- A standing shaft that carries the return pulley of a toothed belt and is moved to tension it.
- Datum: the shaft's middle.
- Pulley: three ball bearings of 15 bore, side by side over 27 mm, centred. Their outer rings turn at 300 rpm.
- Block: two walls from 23.5 to 37.5 either side of the middle, with slots 15.1 high in which the shaft slides 7 mm.
- Stops at the ends: 71.4 apart.
- Two M5 screws, square to the shaft at 29.5 either side of the middle, pull it along the slots.
- Load: 3.3 kN from the belt at worst, shared by the two screws.
- Bearings must push on by hand at assembly, inside the block.
- 300 a year.

The screws support the shaft 59 mm apart and the bearings load it over the middle 27. Bending there is 1,645 x (29.5 - 6.75) = 37,400 N mm, or 113 MPa in a 15 mm section. C45 carries that comfortably.

It is a plain bar, turned, cross-tapped and then ground to 14.99. The inner rings don't turn relative to the load, so a sliding fit is enough and the shaft can be passed through pulley and block by hand. The same diameter slides in the 15.1 slots.

The M5 threads go right through the 15 mm, so each screw can engage three diameters. They lie at the supports, where bending is nearly nothing, so the holes cost no strength. At 71 mm long the shaft has 0.2 mm at each stop. Ends are chamfered 0.5 to enter the bearings, and the steel is blackened.

CAD program (build123d, mm):

```python
"""Idler shaft. Stands still; the two tension screws go through it."""

from build123d import *

LEAD_IN = 0.5
PLATE_SCREW_Y = 29.5  # from the shaft's middle to each tension screw, along z
AXLE_D = 15
AXLE_L = 71
AXLE_UNDER = 0.01
RIGHT = (1, 0, 0)
BOTH = (-1, 1)
UNDER_Z = (Align.CENTER, Align.CENTER, Align.MAX)


def facing(point, way):
    """A place whose z axis points the given way."""
    return Plane(point, z_dir=way).location


def drilled(points, way, d, depth):
    """Holes from points on a face that looks the given way."""
    with Locations([facing(p, way) for p in points]):
        Cylinder(d / 2, depth, align=UNDER_Z, mode=Mode.SUBTRACT)


AXLE_POINTS = [(AXLE_D / 2, 0, side * PLATE_SCREW_Y) for side in BOTH]

with BuildPart() as part:
    Cylinder((AXLE_D - AXLE_UNDER) / 2, AXLE_L)
    chamfer(part.edges().filter_by(GeomType.CIRCLE), LEAD_IN)
    drilled(AXLE_POINTS, RIGHT, 5, AXLE_D)

result = part.part
```
